- Upper chassis plate of a reader: carries the optics and roofs a dark chamber. At most 4 kg.
- Datum: cabinet middle (x), front (y), mm.
- Six posts below: M4 threads at x ±210, y 22, 384, 500.
- Protective earth comes up the post at x 210, y 500, through its screw and a toothed washer on top of the plate.
- Optics above, about 5 kg, calibrated once fitted: 3 mm dowels at x -30, y 105, 242, with M4 threads 8 either side of each; M3 threads at x 138, y 115, 280.
- Their focus tube slides in a bush, 23 outside, at x -30, y 140.
- Hung heater: M3 studs at x -140, 90, y 80, 200.
- Cam below, bracket above: shared M3 screws at x -172.5, y 25, 37.
- M10 transport pin, screwed through by hand, at x -186, y 78.
- Wires in 20 mm grommets at x 150, y 440 and x 85, y 325.
- Housing slides over from the front: 441 wide inside, front corners 11.5 in radius, front wall to y 4.5, rear panel at y 506.
- 400 a year.

This plate is both a lid and an optical bench, so it must be flat, stiff and light. At 437 x 501 x 6 mm it holds 1.31 litres: 3.5 kg in aluminium, but over 10 kg in steel. The optics' 49 N on the 420 mm between side posts bend a strip 362 mm wide by about 0.17 mm. That sag is steady, so calibration takes it in.

The outline is laser cut and leaves 2 mm to the housing at each side. The holes that place the optics are then finished on the mill. Two 2.98 mm holes grip the 3 mm dowels, and a 22.98 mm bore grips the focus bush. Made together, they keep the tube in line with the optics above. The screw holes beside the dowels are 4.5 mm for M4, so the dowels alone set the position.

The transport pin's M10 thread is cut straight into the plate, where 6 mm gives four turns. The heater's M3 threads are tapped too. The plate is anodised black against stray light. That coat insulates, so the toothed washer at x 210, y 500 must bite through it to earth the plate.

CAD program (OpenSCAD, mm):

```openscad
// Deck.

$fn = 96;

CLEAR_3 = 3.4;
CLEAR_4 = 4.5;
CORNER_R = 16;
PLATE_T = 6;
CHASSIS_X = 218.5;
CHASSIS_Y0 = 5;
CHASSIS_Y1 = 506;
DOWEL_TIGHT = 2.98;
POST_X = 210;
POST_Y = [22, 384, 500];
POSTS = [for (y = POST_Y, x = [-POST_X, POST_X]) [x, y]];
GROMMET_D = 20;
DECK_GROMMETS = [[150, 440], [85, 325]];
CAM_X = -172.5;
CAM_HOLES = [25, 37];
LOCK_Y = -72;
PARK = 150;
LOCK_D = 10;
Y_RAIL_X = -186;
UPPER_POSTS = [for (x = [-140, 90], y = [80, 200]) [x, y]];
AXIS_X = -30;
AXIS_Y = 140;
BLOCK_T = 30;
BED_L = 150;
BUSH_TIGHT = 22.98;
LEG_DOWELS = [[0, -35], [0, 102]];
LEG_HOLES = [for (x = [-8, 8], p = LEG_DOWELS) [x, p[1]]];
MOTOR_PLATE_X = BLOCK_T / 2 + BED_L;
MOTOR_PLATE_FEET = [for (y = [-25, 140]) [MOTOR_PLATE_X + PLATE_T / 2, y]];
BRACKET_FEET = [for (y = CAM_HOLES) [CAM_X, y]];
eps = 0.01;

// Holes that run down from z = 0 at each place.
module bore(d, depth, places) {
    for (p = places)
        translate([p[0], p[1], -depth - eps])
            cylinder(d = d, h = depth + 2 * eps);
}

module chassis_plan() {
    r = CORNER_R - CHASSIS_Y0;
    hull() {
        for (x = [-CHASSIS_X + r, CHASSIS_X - r])
            translate([x, CHASSIS_Y0 + r])
                circle(r);
        translate([-CHASSIS_X, CHASSIS_Y0 + r])
            square([2 * CHASSIS_X, CHASSIS_Y1 - CHASSIS_Y0 - r]);
    }
}

module chassis_plate() {
    difference() {
        translate([0, 0, -PLATE_T])
            linear_extrude(PLATE_T)
                chassis_plan();
        bore(CLEAR_4, PLATE_T, POSTS);
    }
}

module deck() {
    difference() {
        chassis_plate();
        translate([AXIS_X, AXIS_Y, 0]) {
            bore(BUSH_TIGHT, PLATE_T, [[0, 0]]);  // the focus tube's lower bush
            bore(DOWEL_TIGHT, PLATE_T, LEG_DOWELS);
            bore(CLEAR_4, PLATE_T, LEG_HOLES);
            bore(CLEAR_3, PLATE_T, MOTOR_PLATE_FEET);
        }
        bore(GROMMET_D, PLATE_T, DECK_GROMMETS);
        bore(LOCK_D, PLATE_T, [[Y_RAIL_X, LOCK_Y + PARK]]);
        bore(3, PLATE_T, UPPER_POSTS);
        bore(CLEAR_3, PLATE_T, BRACKET_FEET);
    }
}

deck();
```
